- The nodding wrist of a small arm, with the last joint's motor inside. Datum: the tilt axis y crosses the tool axis z at 0.
- It swings ±120° in a slot between cheeks at y = ±27, whose floor is 60 mm from the tilt axis.
- Side +y: a reducer output at y = 25, 33 mm across, with six M3 threads on 22 mm and a 3 mm dowel.
- Side -y: a hollow trunnion with a 28.46 mm spigot, four M3 screws on 34.5 mm. Cables enter through it.
- Front, z = 48: a motor in a 43.5 mm can with a 56 mm flange, six M3 screws on 49 mm.
- Rear: a cap with two M3 screws, 52 mm apart.
- Zeroing, with 4 mm pins: one comes through the -y cheek at z = -32; the other, on a bridge from the gripper's adapter, enters the round outside at x = -31, z = 6.
- Peak torque: 19 N m about y, 10 about z.
- Ten a year.

Almost everything here is round about the tool axis, so I turn it from 6061 bar and mill the sides afterwards. Outside is 62 mm, tapering to 56 at the motor's flange; the through bore is 43.55 mm for the can. It runs from z = -38 to 48.

Flats at y = ±26 leave 1 mm to each cheek, so the housing enters the slot before the reducer is fitted. The rear corner swings at √(38² + 31²) = 49 mm, inside the 60, which leaves 11 mm for the cap.

On the reducer's side a 1 mm recess centres the output. A flat 2.5 mm web is bored out behind it, giving the six screw heads a level seat. At 2.2 kN each they hold 6 x 2200 x 0.15 x 0.011 = 22 N m, against 19. That margin is small, so tightening torque matters.

The 28.5 mm hole opposite takes the trunnion's spigot, and it is also the way in for the screws and cables.

The model, in FreeCAD:

```python
"""Tilt housing. z along the tool, y along J5."""

import math
import FreeCAD as App
import Part
from FreeCAD import Vector

X, Y, Z = Vector(1, 0, 0), Vector(0, 1, 0), Vector(0, 0, 1)
PITCH = {2: 0.4, 3: 0.5, 4: 0.7, 5: 0.8, 6: 1, 8: 1.25}
CORE = {2: 1.6, 3: 2.5, 4: 3.3, 5: 4.2, 6: 5, 8: 6.8}
CLEAR = {2: 2.4, 3: 3.4, 4: 4.5, 5: 5.5, 6: 6.6, 8: 9}
LEAD = 0.5  # lead-in chamfer of bores and spigots
PRESS = 0.02  # off a dowel's hole
FLAT_14 = dict(od=56, pcd=49, n=6, screw=3, out_z=15, out_d=33, out_pcd=22, out_n=6, out_m=3)
OUT_START = {4: 22.5, 6: 30, 8: 22.5, 12: 15}  # angle of the first output screw
SMALL = dict(can=43.5)
SEAT_PLAY = 0.05  # of a can in its link
ZERO = dict(d=4, depth=6, J5=32, J6=6)
WRIST_BELT = dict(unit_z=40)
TILT_R, TILT_SIDE, TILT_TAIL, J6_SEAT = 31, 26, -38, 48
TRUNNION_SPIGOT = (28.5, 3.5)
TRUNNION_PCD = 34.5
TAIL_SCREWS = 52
OVER = 1  # run-out of a cutter above its face


def polar(r, angle):
    return r * math.cos(math.radians(angle)), r * math.sin(math.radians(angle))


def bolt_circle(pcd, n, start=0):
    return [polar(pcd / 2, start + 360 * k / n) for k in range(n)]


def output_holes(unit):
    return bolt_circle(unit["out_pcd"], unit["out_n"], OUT_START[unit["out_n"]])


def output_pin(unit):
    return [polar(unit["out_pcd"] / 2, OUT_START[unit["out_n"]] + 180 / unit["out_n"])]


def dowel_seat(d):
    """A through hole that alone holds its dowel (m6) is reamed under size."""
    return d - PRESS


def flipped(spots):
    """As they lie when seen from behind."""
    return [(x, -y) for x, y in spots]


def turned(points):
    """A body of revolution about z from (radius, z) corners."""
    corners = [Vector(0, r, z) for r, z in points]
    outline = Part.Face(Part.makePolygon(corners + corners[:1]))
    return outline.revolve(Vector(0, 0, 0), Z, 360)


def hole(d, depth, at, into):
    """A cutter for a blind hole from a point on a face."""
    return Part.makeCylinder(d / 2, depth + OVER, at - into * OVER, into)


def tapped(d, depth, at, into):
    return [hole(d, depth, at, into), hole(CORE[d], depth + 3 * PITCH[d], at, into)]


def seat(*steps):
    """A stepped bore from (diameter, depth) pairs, with a lead-in at its mouth."""
    points, above = [(0, 0), (steps[0][0] / 2 + LEAD, 0)], LEAD
    for d, depth in steps:
        points += [(d / 2, -above), (d / 2, -depth)]
        above = depth
    return turned(points + [(0, -above)])


J5_OUT = WRIST_BELT["unit_z"] - FLAT_14["out_z"]
J5_WEB = 2.5

bore, u = (SMALL["can"] + SEAT_PLAY) / 2, FLAT_14
tilt = turned([
    (bore + LEAD, TILT_TAIL), (TILT_R - LEAD, TILT_TAIL), (TILT_R, TILT_TAIL + LEAD),
    (TILT_R, 20), (u["od"] / 2, J6_SEAT),
    (bore + LEAD, J6_SEAT), (bore, J6_SEAT - LEAD), (bore, TILT_TAIL + LEAD),
])

# Flats for J5 and the trunnion
cutters = [
    Part.makeBox(120, 12, 120, Vector(-60, TILT_SIDE, -60)),
    Part.makeBox(120, 12, 120, Vector(-60, -TILT_SIDE - 12, -60)),
]

# J5 output
cutters.append(hole(u["out_d"] + 0.04, TILT_SIDE - J5_OUT, Vector(0, TILT_SIDE, 0), -Y))
for z, x in output_holes(u):
    cutters.append(hole(CLEAR[u["out_m"]], 12, Vector(x, TILT_SIDE, z), -Y))
for z, x in flipped(output_pin(u)):
    cutters.append(hole(dowel_seat(u["out_m"]), 12, Vector(x, TILT_SIDE, z), -Y))

# Trunnion
trunnion = seat((TRUNNION_SPIGOT[0], 14), (TRUNNION_SPIGOT[0] - 0.5, TILT_SIDE + J5_OUT - J5_WEB))
trunnion_face = App.Placement(Vector(0, -TILT_SIDE, 0), App.Rotation(X, 90))
cutters.append(trunnion.transformed(trunnion_face.toMatrix()))
for x, z in bolt_circle(TRUNNION_PCD, 4, 45):
    cutters.append(hole(3, 12, Vector(x, -TILT_SIDE, z), Y))

# Zero pins
cutters.append(hole(ZERO["d"], ZERO["depth"], Vector(0, -TILT_SIDE, -ZERO["J5"]), Y))
cutters.append(hole(ZERO["d"], ZERO["depth"], Vector(-TILT_R, 0, ZERO["J6"]), X))

# J6 seat and tail screws
for x, y in bolt_circle(u["pcd"], u["n"]):
    cutters += tapped(u["screw"], 7, Vector(x, y, J6_SEAT), -Z)
for x, y in bolt_circle(TAIL_SCREWS, 2):
    cutters += tapped(3, 7, Vector(x, y, TILT_TAIL), Z)

for cutter in cutters:
    tilt = tilt.cut(cutter)

result = tilt.removeSplitter()
Part.show(result)
```
